Design the link that keeps two neighbouring motor arms of a multicopter at their distance.

It spans two level lugs at the same height, each 6 mm thick with a vertical M8 bolt. The bolts are 1,414.3 mm apart. Each lug is rounded to 15 mm about its bolt and stands on a block face 38 mm behind it. One lug points 50° away from the link's line, the other 6°. On each bolt, a sleeve 11.95 mm across enters your part from above and another from below, down to the lug; they are cut to suit you.

Along its length it sees up to 800 N either way, from a motor's peak torque. More serious is vibration: two-bladed propellers shake the arms at up to 67 Hz, and the link must not resonate at or below that. It must be light, and it lives outdoors.

Four per craft, 400 a year.

Vibration sets the size here, not strength. A thin tube, pinned at both ends, rings at a frequency that rises with its diameter. In 6061-T6, 55 × 1.2 mm over 1,414 mm gives about 75 Hz, above the 67 Hz of the blades. At 45 mm it would be 62 Hz, inside the band. The thin wall keeps the mass near 0.8 kg.

The tube is sawn 18 mm beyond each bolt. A level slot, 7 mm high, takes the 6 mm lug and reaches 22 mm past the bolt, so the lug's 15 mm round end fits at either angle. At the 50° lug the tube's corner still clears the block by 5 mm.

A bolt tightened straight across a 1.2 mm wall would crush it. The 12 mm cross holes therefore take the sleeves, which pass the squeeze to the lug. At slot and hole 157 mm² remain, and 800 N makes only 5 MPa there.

The part in FreeCAD (millimetres):

```python
"""Tie."""

import FreeCAD as App
import Part
from FreeCAD import Vector

SIDE_BEARING, SIDE_REACH, END_REACH = 46, 1612, 2320
BEARINGS = (-90, -SIDE_BEARING, SIDE_BEARING, 90, 180 - SIDE_BEARING, 180 + SIDE_BEARING)
SIX = range(6)
ENDS = (0, 3)
POD_Z = 25
TOP_Z = 440
TIE = (55, 1.2)
TIE_EYE = 38
SLOT_W, SLOT_DEPTH, EYE_END = 7, 40, 18  # slotted tube ends
BUSH_HOLE = 12
BLOCK_L = 70
BLOCK_W = 50
BRACKET_BACK = -82
MOUNT_GAP = 19
STRAP_T = 2

X, Y, Z = Vector(1, 0, 0), Vector(0, 1, 0), Vector(0, 0, 1)


def place(frame, *point):
    """A point of a frame, in the craft's axes."""
    return frame.multVec(Vector(*point))


REACH = [END_REACH if k in ENDS else SIDE_REACH for k in SIX]
STATION = [App.Placement(Vector(0, 0, 0), App.Rotation(Z, a)) for a in BEARINGS]
POD = [STATION[k] * App.Placement(Vector(REACH[k], 0, POD_Z), App.Rotation()) for k in SIX]
STRAP_X = BRACKET_BACK - STRAP_T
HANGER_X = STRAP_X - MOUNT_GAP
BLOCK_X = HANGER_X - BLOCK_L / 2
BEAM_Z = TOP_Z - POD_Z
TIES = [((0, 1), (1, -1)), ((3, -1), (2, 1)), ((3, 1), (4, -1)), ((0, -1), (5, 1))]  # station and side of each end
TIE_ENDS = [[place(POD[k], BLOCK_X, side * (BLOCK_W / 2 + TIE_EYE), BEAM_Z) for k, side in tie] for tie in TIES]
TIE_L = (TIE_ENDS[0][1] - TIE_ENDS[0][0]).Length


def round_tube(tube, start, length):
    """A round tube along +x."""
    outer = Part.makeCylinder(tube[0] / 2, length, start, X)
    inner = Part.makeCylinder(tube[0] / 2 - tube[1], length, start, X)
    return outer.cut(inner)


def notches(length, first, last):
    """Both notches of a level tube; the far one is seen from its own bolt."""
    return [first, last.rotated(Vector(0, 0, 0), Z, 180).translated(Vector(length, 0, 0))]


def lug_slot():
    """The slot in a tube's end, about the bolt; the tube runs on along +x."""
    r = SLOT_W / 2
    x1 = -EYE_END - SLOT_DEPTH + r
    x2 = -EYE_END + SLOT_DEPTH - r
    y = -TIE[0]
    outline = Part.Wire([
        Part.LineSegment(Vector(x1, y, -r), Vector(x2, y, -r)).toShape(),
        Part.Arc(Vector(x2, y, -r), Vector(x2 + r, y, 0), Vector(x2, y, r)).toShape(),
        Part.LineSegment(Vector(x2, y, r), Vector(x1, y, r)).toShape(),
        Part.Arc(Vector(x1, y, r), Vector(x1 - r, y, 0), Vector(x1, y, -r)).toShape(),
    ])
    return Part.Face(outline).extrude(Y * (2 * TIE[0]))


tie = round_tube(TIE, Vector(-EYE_END, 0, 0), TIE_L + 2 * EYE_END)
for notch in notches(TIE_L, lug_slot(), lug_slot()):
    tie = tie.cut(notch)
for x in (0, TIE_L):
    tie = tie.cut(Part.makeCylinder(BUSH_HOLE / 2, 2 * TIE[0], Vector(x, 0, -TIE[0]), Z))

result = tie
Part.show(result)
```
